Design the lining for a transformer core's window. It keeps the coil off the earthed steel, whose stacked sheets have sharp edges. Each core has two windows, so at 20,000 transformers a year we need 40,000 linings.

Measure from the corner where the window's floor meets the outer leg. The window is 22.2 mm wide to the centre leg, 66.6 mm high and 82 mm long, open at both ends. The coil's bobbin is 65.5 mm high and must rest on the lining, with lining above it too. The coil's side stands 2.25 mm from the outer leg. Its outermost winding carries 125 V under 0.4 mm of glass cloth.

The lining goes onto the coil first, and both are lowered into the open core. A packing strip, picked from 1 to 3 mm thick, is then driven lengthwise between coil and lining and may drag the lining along. Last, a flat stack closes the window's top and must seat directly on the legs. Everything is then varnished and baked, and runs at up to 120 °C.

The bobbin leaves only 66.6 − 65.5 = 1.1 mm of height for lining above and below it, so this has to be a sheet part. I use 0.25 mm aramid paper, which withstands the heat and the varnish bake. Two thicknesses take 0.5 mm and leave 0.6 mm of play under the stack that closes the window.

One blank, cut on a steel-rule die and folded into a channel, covers floor, outer leg and roof. It has no joint for the packing strip to catch. The inside fold radius is 0.5 mm, twice the thickness, to avoid a hard crease.

The web is 66.6 mm high, the full window. The lips are 21 mm wide, which stops them 1.2 mm short of the centre leg. A top lip wider than 22.2 mm would lie over that leg and hold the core's joint open.

At 86 mm long, the liner stands 2 mm past the stack at each end. The end sheets' edges stay covered even if the strip drags it almost 2 mm.

CAD program (build123d, mm):

```python
"""Window liner. A channel that lines a window's floor, outer leg and roof.

The origin is at mid-length and mid-height, in line with the lips' free edges.
The corner where the floor meets the outer leg is at y = 21, z = -33.3."""

from build123d import *

TONGUE = 44.4
STACK = 82
LEG = TONGUE / 2
WINDOW_H = 3 * LEG
LINER_L, LINER_T, LINER_R, LINER_LIP = STACK + 4, 0.25, 0.5, 21  # it stands out past the sheets' edges

with BuildPart() as liner:
    with BuildSketch(Plane.YZ):
        RectangleRounded(2 * LINER_LIP, WINDOW_H, LINER_R + LINER_T)
        RectangleRounded(2 * (LINER_LIP - LINER_T), WINDOW_H - 2 * LINER_T, LINER_R, mode=Mode.SUBTRACT)
        split(bisect_by=Plane.YZ)
    extrude(amount=LINER_L / 2, both=True)

result = liner.part
```
